Inside a toy car's turret, an upright pinion turns a level axle. Design the gear on the axle.

Datum: the axle's centre line, x from the pinion's axis, which crosses it. The pinion is acetal and has 10 teeth, module 0.8, with a tip radius of 5.04 mm, and spans 3.05 to 6.45 mm above the axle. It turns at 335 rpm; the axle should do 290 to 320. Shaft and axle have play, and together they can close the mesh by 0.33 mm.

The axle is a 2 mm knurled wire with a collar, 3.6 mm across, whose face at x −6.15 is your stop. The turret's right wall is at x 7.1, and the gear runs against it with 0.15 mm of float. Between x 3.6 and 7.0 there is room for a radius of 5.7 mm.

When someone shoves the car, the mesh carries 144 N mm at the axle. Light grease. 30,000 pieces a year.

Eleven teeth give 335 × 10 / 11 = 305 rpm. The gear is moulded in acetal, which needs no cutting of face teeth. The pinion is acetal too, and dry the two would wear and squeak, so the mesh needs its grease.

The teeth stand on a disc 10.8 mm across, with their roots at x 5.49. That is 0.45 mm from the pinion's tips, so the mesh still runs when all 0.33 mm of play is used. They reach from 4.1 to 5.2 mm radius. One tooth takes 144 / 4.65 = 31 N. Loaded 1.1 mm up, on a root 2.15 mm thick and 1.1 mm long, it sees about 40 MPa, against about 60 for acetal. At its tip, 1.7 mm up, the same force would give 62, and the root corners are sharp, so a shove test must decide.

The hub, 3.6 mm across at its ends, runs the whole way from the collar to x 6.95. Its length sets the float, and it passes under the pinion. The bore grips the knurl at 1.95 mm for about 6.5 mm from the right end. The rest is opened to about 2.1 mm, so pressing on stays easy.

The part in CadQuery (millimetres):

```python
"""Crown gear. The teeth stand on z = 0, which lies at x 5.49 from the pinion's axis, and +z points to -x. The hub reaches from the turret's right wall to the axle's collar, so its length sets the end float."""

import math
import cadquery as cq

DRAFT = 0.7  # degrees, on mouldings
LEAD_IN = 0.3
ROOT_R = 0.3  # doubled in the corner between hub and disc
WIRE = 2
PRESS = 0.05  # on the plain wire. The gear sits on a knurl, whose crests make it 0.2
PRESS_BORE = WIRE - PRESS
RUN_BORE = WIRE + 0.2
AXLE_FLOAT = 0.15
THRUST_D, THRUST_T = 3.6, 0.8  # the drive axle's collar: the crown gear's stop, and the left thrust face
TURRET_MODULE = 0.8  # a test must show that the tyres skid before these teeth yield, when a hand presses the car down and shoves it
PINION_TEETH = 10
PINION_SHIFT = 0.3
CROWN_TEETH, CROWN_D, CROWN_DISC, CROWN_GRIP = 11, 10.8, 1.1, 5  # the bore grips this far past the teeth's roots
CROWN_FLANKS = [(4.1, 1.6, 0.35, 0.9), (4.6, 2.15, 0.5, 1.7), (5.2, 2.7, 0.5, 1.45)]  # radius, width at the root and at the tip, height
MESH_PLAY = 0.45  # over the pinion's tips. The teeth still run free when axle and shaft have used all their play
CROWN_X = TURRET_MODULE * (PINION_TEETH / 2 + 1 + PINION_SHIFT) + MESH_PLAY  # the plane of the tooth roots
BOX_X = 16.4
BOX_WALL = 1.1
THRUST_X = BOX_X / 2 - BOX_WALL - AXLE_FLOAT


def lean(height, draft=DRAFT):
    """What the draft adds to a wall over this height."""
    return height * math.tan(math.radians(draft))


def hole(d, mouth, end, draft=False):
    """The room of a hole along z, with a lead-in at its mouth."""
    r, depth = d / 2, end - mouth
    return (
        cq.Workplane("XZ")
        .polyline([(0, mouth), (r + LEAD_IN, mouth), (r, mouth + math.copysign(LEAD_IN, depth)), (r - lean(abs(depth)) * draft, end), (0, end)])
        .close()
        .revolve(360, (0, 0, 0), (0, 1, 0))
    )


back, nose, hub, rim = THRUST_X - CROWN_X, CROWN_X + THRUST_X - THRUST_T, THRUST_D / 2, CROWN_D / 2

flanks = [
    cq.Wire.makePolygon(
        [cq.Vector(radius, y, z) for y, z in [(-root / 2, 0), (root / 2, 0), (tip / 2, height), (-tip / 2, height)]],
        close=True,
    )
    for radius, root, tip, height in CROWN_FLANKS
]
tooth = cq.Workplane(obj=cq.Solid.makeLoft(flanks, True))

section = (
    cq.Sketch()
    .polygon([(0, -back), (hub, -back), (rim, -CROWN_DISC), (rim, 0), (hub + lean(nose), 0), (hub, nose), (0, nose), (0, -back)])
    .vertices(cq.selectors.NearestToPointSelector((hub + lean(nose), 0, 0)))
    .fillet(2 * ROOT_R)
)
crown = cq.Workplane("XZ").placeSketch(section).revolve(360, (0, 0, 0), (0, 1, 0))
for i in range(CROWN_TEETH):
    crown = crown.union(tooth.rotate((0, 0, 0), (0, 0, 1), i * 360 / CROWN_TEETH))
crown = crown.cut(hole(PRESS_BORE, -back, CROWN_GRIP))
crown = crown.cut(hole(RUN_BORE, nose, CROWN_GRIP, draft=True))

result = crown
```
